A rebar bender has two feed rollers, each a steel tube that turns in a bracket at either end. I need the piece that carries the tube's end and runs in the bracket, 2,400 a year.

The datum is the bracket's inner face. The tube, mild steel, 35 mm outside with a 3 mm wall, ends 11 mm short of it. The bracket is cast iron, 25 mm thick, with a 28 mm seat that is open at the top by a 19 mm slot. The roller needs about 1 mm of end play at each bracket.

At worst a 12 m bar of 1,200 N lies right beside this end. Bars are pushed over the roller by hand and may slide along its whole length, so nothing may stand out beyond 35 mm diameter. Both ends of the tube get the same piece. Expect rain, grit and mill scale, and oil only from a can.

One turned piece of S235 does three jobs: it carries the tube, sets the end play and runs in the bracket.

The running end is 27.6 mm thick, 0.4 mm under the seat, and too thick to jump out through the 19 mm slot. It is 16 mm long, of which 14 mm bears: 1,200 / (27.6 × 14) = 3.1 MPa, low enough for a gritty, sparsely oiled seat. Bending at its shoulder is 1,200 × 8 / 1,495 mm³ = 6.4 MPa.

The collar is 10 mm long and 35 mm across, which leaves 1 mm to the bracket. Behind it a 28.8 mm plug reaches 20 mm into the tube and centres it.

The piece is welded to the tube. A 2.5 mm bevel at the back of the collar takes the weld, so that it can be dressed flush and bars slide over it. A 20 mm bore runs right through, because air shut in the tube would blow out through the last weld.

CAD program (FreeCAD, mm):

```python
"""Roller journal. Its collar seats on the tube's end and runs against the bracket; its bore vents the tube for welding.
z = 0 is the plug's end inside the tube; +Z points to the bracket, whose inner face lies at z = 31."""

import FreeCAD as App
import Part
from FreeCAD import Vector

ROLLER_D = 35
ROLLER_WALL = 3
JOURNAL_D, JOURNAL_L, JOURNAL_PLUG, JOURNAL_BORE = 28, 16, 20, 20
JOURNAL_COLLAR, JOURNAL_BEVEL = 10, 2.5  # the weld fills the bevel behind the collar, clear of bracket and running face, and is dressed flush
LEAD_IN = 1
BUSH_EDGE = 0.5


def half_section(points):
    """A section (radius, z) to revolve about Z."""
    corners = [Vector(r, 0, z) for r, z in points]
    return Part.Face(Part.makePolygon(corners + corners[:1]))


plug, collar, pin = ROLLER_D / 2 - ROLLER_WALL - 0.1, ROLLER_D / 2, JOURNAL_D / 2 - 0.2
shoulder = JOURNAL_PLUG + JOURNAL_COLLAR
length = shoulder + JOURNAL_L
bore = JOURNAL_BORE / 2
journal = half_section([
    (bore, 0), (plug - LEAD_IN, 0), (plug, LEAD_IN), (plug, JOURNAL_PLUG),
    (collar - JOURNAL_BEVEL, JOURNAL_PLUG), (collar, JOURNAL_PLUG + JOURNAL_BEVEL),
    (collar, shoulder - BUSH_EDGE), (collar - BUSH_EDGE, shoulder), (pin, shoulder),
    (pin, length - LEAD_IN), (pin - LEAD_IN, length), (bore, length),
]).revolve(Vector(0, 0, 0), Vector(0, 0, 1), 360)

result = journal
Part.show(result)
```
